The pendulum of a gallery sculpture turns in two small ball bearings. This part holds one of them against the inside of a mast arm, and visitors should see the bearing. Datum: the pivot axis, y to the rear, z up, in mm.

- The arm's flat inner face is 10 from the pendulum's mid-plane. The arm spans z -5.5 to +6 from y -3 rearward; in front of that its underside slopes up to a nose at (-19.5, 6).
- M2 screws come through the arm at (-11, 3.5), (9, 3.5) and (9, -3).
- A spacer, 6 in diameter, ends 5.5 from the mid-plane at (18, 0). An M3 tie passes through it and clamps this part.
- Two 2 mm dowels at (12.5, -2.5) and (24.5, 2.5) align it with the opposite bearing's holder.
- Bearing: 3 x 7 x 3. Its outer face lies 8.4 from the mid-plane and needs 0.1 of end play.
- Load: a 20 g pendulum.
- Two a year, indoors.

Between arm and spacer there is exactly 4.5 mm. Cast 5 mm sheet may be anything from 4.5 to 5.5 mm thick and would push the arm outward by up to 1 mm, so I mill the part from clear acrylic and face it to 4.5 mm. The tie draws the part onto the spacer, so the end play depends on the spacer's length and the seat's depth, not on this thickness.

The bearing's seat is sunk 3 mm from the inner face, so its floor lies 8.5 mm from the mid-plane and leaves the 0.1 mm. It is 7.02 mm wide, a slip fit, because a press fit would craze acrylic. A 5.2 mm hole through the floor keeps it off the inner ring, and a 0.3 mm chamfer leads the bearing in.

The outline lies along the arm. It runs from y -17 to 27.5 to take in every screw and dowel, and is rounded at 6 mm about the pivot, which leaves 2.5 mm of wall round the seat. The dowel holes are 2.02 mm. The three M2 holes are tapped here, so no nuts stand near the pendulum. The tie's hole is 3.4 mm.

CAD program (FreeCAD, mm):

```python
"""Cheek. x is the brief's y, and y is the brief's z plus 295, so the pivot lies at (0, 295).
The face against the arm lies at z = 0; the bearing's seat is sunk from the other one."""

import math

import FreeCAD as App
import Part
from FreeCAD import Vector

M1_6 = 1.6
M2 = 2
M3 = 3
M6 = 6
CLEAR = {M1_6: 1.8, M2: 2.4, M3: 3.4, M6: 6.6}  # clearance holes
ARM_TOP = 301
PIVOT_Z = 295
ARM_TIE = (18, PIVOT_Z)
CHEEK_SCREWS = [(-11, 298.5), (9, 298.5), (9, 292)]
CHEEK_REAR, CHEEK_NOSE = 27.5, (-17, 296)
CHEEK_T = 4.5  # faced to size, so that a thick sheet doesn't push the arm outward
DOWELS = [(12.5, 292.5), (24.5, 297.5)]
DOWEL_HOLE = 2.02
BEARING_W = 3
BEARING_SEAT, SEAT_LEAD = 7.02, 0.3  # a slip fit: pressing would craze the acrylic
SEAT_RELIEF = 5.2  # the seat's floor touches the outer ring only


def round_corners(shape, radius, *points):
    middles = [Vector(x, y, CHEEK_T / 2) for x, y in points]
    edges = [e for e in shape.Edges if any(e.CenterOfMass.distanceToPoint(m) < 1e-4 for m in middles)]
    return shape.makeFillet(radius, edges)


def through(shape, d, *points):
    for x, y in points:
        shape = shape.cut(Part.makeCylinder(d / 2, CHEEK_T + 2, Vector(x, y, -1)))
    return shape


tie_hole = CLEAR[M3]

boss = ARM_TOP - PIVOT_Z
corners = (CHEEK_REAR, PIVOT_Z - boss), (CHEEK_REAR, ARM_TOP), (CHEEK_NOSE[0], ARM_TOP), CHEEK_NOSE
points = [(0, PIVOT_Z - boss), *corners, (-boss, PIVOT_Z)]
outline = Part.makePolygon([Vector(x, y, 0) for x, y in points])
diagonal = boss * math.sqrt(0.5)
arc = Part.Arc(
    Vector(-boss, PIVOT_Z, 0),
    Vector(-diagonal, PIVOT_Z - diagonal, 0),
    Vector(0, PIVOT_Z - boss, 0),
).toShape()
plate = Part.Face(Part.Wire(outline.Edges + [arc])).extrude(Vector(0, 0, CHEEK_T))
plate = round_corners(plate, 2.2, *corners, (-boss, PIVOT_Z))

plate = through(plate, SEAT_RELIEF, (0, PIVOT_Z))
plate = plate.cut(Part.makeCylinder(BEARING_SEAT / 2, BEARING_W + 1, Vector(0, PIVOT_Z, CHEEK_T - BEARING_W)))
seat_rim = [
    e for e in plate.Edges
    if isinstance(e.Curve, Part.Circle)
    and abs(e.Curve.Radius - BEARING_SEAT / 2) < 1e-4
    and abs(e.BoundBox.ZMin - CHEEK_T) < 1e-3
    and abs(e.BoundBox.ZMax - CHEEK_T) < 1e-3
]
plate = plate.makeChamfer(SEAT_LEAD, seat_rim)
plate = through(plate, DOWEL_HOLE, *DOWELS)
plate = through(plate, M2, *CHEEK_SCREWS)
plate = through(plate, tie_hole, ARM_TIE)

result = plate
Part.show(result)
```
